Design the upper of two crossed plates in one-hand fishing pliers. It carries a jaw, a cutting edge and a handle tang.

Datum: pivot axis; x towards the handles, y towards this plate's handle, z = 0 on the sliding face.

- Pivot: 5.9 mm round shoulder.
- Mating plate: 2.2 mm thick, below z = 0. Its cutting edge lies at y = -0.3, from x = -22 to about -12.
- Its nose bends up 24° from x = -23.3 (inside radius 6 mm), then runs straight for 13.2 mm. Its teeth meet ours at y = 0: pitch 1.2 mm, 0.27 mm deep.
- Our jaw must also part split rings of 0.5 mm wire at the mate's end.
- Latch rivet: 2.7 mm tail at (9.2, 8).
- Spring plug: 3.3 mm, snap turn 4.0 mm, at (56.2, 9.3).
- A plastic grip locks on the tang. Its 3.2 mm lanyard hole is at (79, 17.4), beyond the tang's end.
- Load: 200 N at x = 55, 286 N at the tip.
- Salt water. 200,000 a year.

The jaw must be slim, hard and sharp, so this is 2.2 mm stainless 420, blanked and bent soft, hardened to about 52 HRC, ground, then passivated. At x = -28 the jaw is 3.3 mm deep: 286 × 10.4/(2.2 × 3.3²/6) ≈ 750 MPa, about half of yield.

Bare 420 does not withstand salt water: left salty, it rusts and pits, soonest in the pivot and under the plastic. So the plate is passivated after grinding, to clear the free iron off its surface, and before the grip is moulded on, while the acid can still reach the tang and be rinsed off it. Passivated 420 still pits if left salty, so the instructions must tell the user to rinse the pliers in fresh water, dry and oil them after each use.

This plate lies 2.2 mm above its mate, so its bend starts 2.2/tan 24° = 4.9 mm further out, at x = -28.2. Both noses then share one plane. The flutes sit half a pitch from the mate's, so crests meet flutes.

The cutting edge at y = 2.8 overlaps the mate's by 3.1 mm. Its 45° bevel is on the top face, which leaves the sliding face flat. The edge ends at x = -22.6, before the mate starts to rise.

A wedge tooth at the tip passes 0.2 mm in front of the mate's end, less than the ring's wire.

Holes are 6 mm for the pivot, 2.8 mm for the rivet and 3.8 mm for the plug. Plastic fills two 3 mm holes in the tang.

The part in CadQuery (millimetres):

```python
"""Upper half. Here z = 0 is the plate's middle plane, so the brief's sliding face lies at z = -1.1."""

import math
import cadquery as cq

PLATE = 2.2  # stainless 420, passivated after grinding and before the grip is moulded on
PIVOT_D = 6  # the upper half turns on the post's shoulder
NOSE_ANGLE, NOSE_R, NOSE_K = 24, 6, 0.43
NOSE_ARC = math.radians(NOSE_ANGLE) * (NOSE_R + NOSE_K * PLATE)
UPPER_BEND_X = -28.2
NOSE_LAG = PLATE * math.tan(math.radians(NOSE_ANGLE / 2))  # how much further along its blank the lower nose lies
RING_X = -39.1
TOOTH_PITCH, FLUTE_R, TEETH = 1.2, 0.8, 4
TOOTH_DEPTH = FLUTE_R - math.sqrt(FLUTE_R**2 - TOOTH_PITCH**2 / 4)
JAW_STOCK = 0.25  # the blank's plain face, out of which the teeth are cut
UPPER_BLADE = [(-9.5, 2.8), (-24, 2.8)], 45  # a bevel: its edge, with the steel to the left, and its angle
NOSE_BEVELS = [([(-37.2, 1.2), (-38.2, 3.8)], 45), ([(-32.2, 4.9), (-37.5, 6)], 20)]  # the ring tooth's wedge, the jaw's facet
RUN_OUT = 0.5  # of the wheel, past each end of a bevel
SEAT, SEAT_D = (56.2, 9.3), 3.8  # for the spring's plug
KEY_HOLES, KEY_HOLE_D = [(36, 14.8), (58.5, 17.3)], 3  # the grip locks through these
RIVET_AT, RIVET_HOLE_D = (9.2, 8), 2.8


def flutes(side):
    """Centres of the flutes across the upper (1) or lower (-1) jaw. They alternate, so that each tooth lands in a flute."""
    x = RING_X - NOSE_LAG * (side < 0)
    return [(x + i * TOOTH_PITCH / 2, side * (FLUTE_R - TOOTH_DEPTH / 2)) for i in range(side > 0, 2 * TEETH + 1, 2)]


TANG_INNER = [(25, 6, 10), (28.3, 6.1, 6), (33.5, 8, 6), (43, 9.1, 10), (51, 9, 1.2), (53.9, 5.9, 1.2), (60, 7.2, 10)]
TANG_OUTER = [(66, 21.2, 40), (48, 22, 50), (29, 16.6, 5), (23.8, 10.9, 6), (18.6, 10.9, 8), (14, 12.7, 4), (10.9, 13.1, 1)]
UPPER_TANG = [*TANG_INNER, (75.8, 14, 1.5), (75.8, 19.4, 1.5), *TANG_OUTER]  # ends short of the lanyard hole
UPPER_OUTLINE = [
    (RING_X, 2.4, 0), (-41.2, 0.6, 4), (-42, -1.8, 0.5), (-30, -4.2, 50), (-8, -6.2, 50), (5.4, -6.1, 14), (16.3, 3.4, 20),
    *UPPER_TANG, (7.8, 11.3, 12), (2.4, 6.2, 3), (-7, 5.9, 3.5), (-8.2, -0.5, 1.4), (-11.7, 2.8, 1.2), (-22.6, 2.8, 0.5),
    (-22.9, -0.6, 2), (-28, -1.1, 15), (-33.8, -1.1, 1.5), (-35, JAW_STOCK, 0), (RING_X, JAW_STOCK, 0)]
TANG_WINDOW = [(40.6, 14.5, 1), (43.6, 17.1, 3), (54.2, 17.5, 1), (47.8, 12.6, 5)]


def outline(corners):
    """A wire from corners (x, y, radius)."""
    face = cq.Face.makeFromWires(cq.Wire.makePolygon([cq.Vector(x, y, 0) for x, y, _ in corners], close=True))
    for r in sorted({corner[2] for corner in corners} - {0}):
        face = face.fillet2D(r, [v for v in face.Vertices() if any(c[2] == r and math.dist(c[:2], (v.X, v.Y)) < 1e-6 for c in corners)])
    return face.outerWire()


def swung(shape, x, share=1):
    """Where the bend that starts at x takes a shape of the flat blank."""
    z = PLATE / 2 + NOSE_R
    return shape.translate((share * NOSE_ARC, 0, 0)).rotate((x, 0, z), (x, 1, z), share * NOSE_ANGLE)


def bent_nose(flat, x):
    def beyond(cut_x):
        return cq.Workplane("YZ", origin=(cut_x, 0, 0)).rect(100, 100).extrude(-100)

    ahead = {share: flat.intersect(beyond(x - share * NOSE_ARC)) for share in (0, 0.25, 0.5, 0.75, 1)}
    knee = cq.Solid.makeLoft([swung(part.faces(">X").wires(), x, share).val() for share, part in ahead.items()])
    return flat.cut(beyond(x)).union(cq.Workplane(obj=knee)).union(swung(ahead[1], x))


def bevel(edge, angle, side):
    """What the wheel takes off along an edge that lies in the top (1) or bottom (-1) face."""
    start, end = (cq.Vector(*point, side * PLATE / 2) for point in edge)
    along = (end - start).normalized()
    left, through = cq.Vector(0, 0, 1).cross(along), -2 * side * PLATE
    reach = abs(through) / math.tan(math.radians(angle))
    return (
        cq.Workplane(cq.Plane(origin=start - along * RUN_OUT, xDir=left, normal=along))
        .polyline([(-0.1 * reach, -0.1 * through), (reach, through), (-1, through)])
        .close()
        .extrude(math.dist(*edge) + 2 * RUN_OUT)
    )


def make_upper_half():
    blank = (
        cq.Workplane("XY")
        .add(outline(UPPER_OUTLINE))
        .add(outline(TANG_WINDOW))
        .toPending()
        .extrude(PLATE)
        .translate((0, 0, -PLATE / 2))
    )
    for places, d in ([(0, 0)], PIVOT_D), ([RIVET_AT], RIVET_HOLE_D), ([SEAT], SEAT_D), (KEY_HOLES, KEY_HOLE_D), (flutes(1), 2 * FLUTE_R):
        for x, y in places:
            blank = blank.cut(cq.Workplane("XY", origin=(x, y, 0)).cylinder(2 * PLATE, d / 2))
    for edge, angle in (UPPER_BLADE, *NOSE_BEVELS):
        blank = blank.cut(bevel(edge, angle, -1))
    return bent_nose(blank, UPPER_BEND_X)


result = make_upper_half()
```
